Low along each flank of an indoor carrier runs a plate that holds a pressure-sensitive contact edge, 120 plates a year. From the vehicle's middle (x outward, y rearward), it screws up, with the side panels' 1.9 mm bottom flanges clamped between, against a steel rail with M8 threads at x 716, y −590, −300, −110, 420 and 590; the rail's outer edge is at x 789. The contact edge clips over the plate's outer edge at x 810, reaching 4 mm in above and 14 mm in below. End skirts meet it at y ±670. At x 750, y 135 an M16 towing eye is sometimes screwed down through the 15.9 mm rail, and its 27 mm shank comes out underneath. The contact edge's underside hangs 40 mm above the floor when the carrier is empty and 24 mm under its full 5 t, so the plate must stay shallow and stiff enough not to give before the contact edge does.

A flat S235 plate, 6.35 mm thick and laser-cut, is shallow, and stiff enough for the clip to hold on. Only 21 mm of it stands out beyond the rail, so a push on the contact edge squeezes the rubber and hardly bends the steel.

The plate runs from x 700 to x 810 and is 1,338.5 mm long. That leaves it 0.75 mm short of y 670 at each end, half of a 1.5 mm seam. Five 9 mm holes take the M8 screws.

A 17.5 mm hole at the towing point lets the eye's shank through. Without it the shank, which comes 11 mm out of the rail, would jack the plate off. The outer edge is straight and plain for the clip. Nothing is countersunk or bent, so the plate turned over serves the other side.

The part in CadQuery (millimetres):

```python
"""Side skirt."""

import cadquery as cq

PLATE_6 = 6.35
CLEAR = {3: 3.4, 4: 4.5, 5: 5.5, 6: 6.6, 8: 9, 10: 11, 12: 13.5, 16: 17.5}  # ISO 273 medium
SEAM = 1.5  # gap between two covers
TOW_X = 750
TOW_THREAD = 16
RAIL_X = 700
RAIL_SCREW_X = 716
RAIL_SCREWS = (-740, -590, -300, -110, 420, 590, 740)
DOOR_Y = 135
SKIRT_X = 810
SKIRT_SPLIT = 670


def make_side_skirt():
    return (
        cq.Workplane("XY")
        .center((RAIL_X + SKIRT_X) / 2, 0)
        .rect(SKIRT_X - RAIL_X, 2 * SKIRT_SPLIT - SEAM)
        .center(-(RAIL_X + SKIRT_X) / 2, 0)
        .pushPoints([(RAIL_SCREW_X, y) for y in RAIL_SCREWS[1:-1]])
        .circle(CLEAR[8] / 2)
        .pushPoints([(TOW_X, DOOR_Y)])
        .circle(CLEAR[TOW_THREAD] / 2)
        .extrude(PLATE_6 / 2, both=True)
    )


result = make_side_skirt()
```
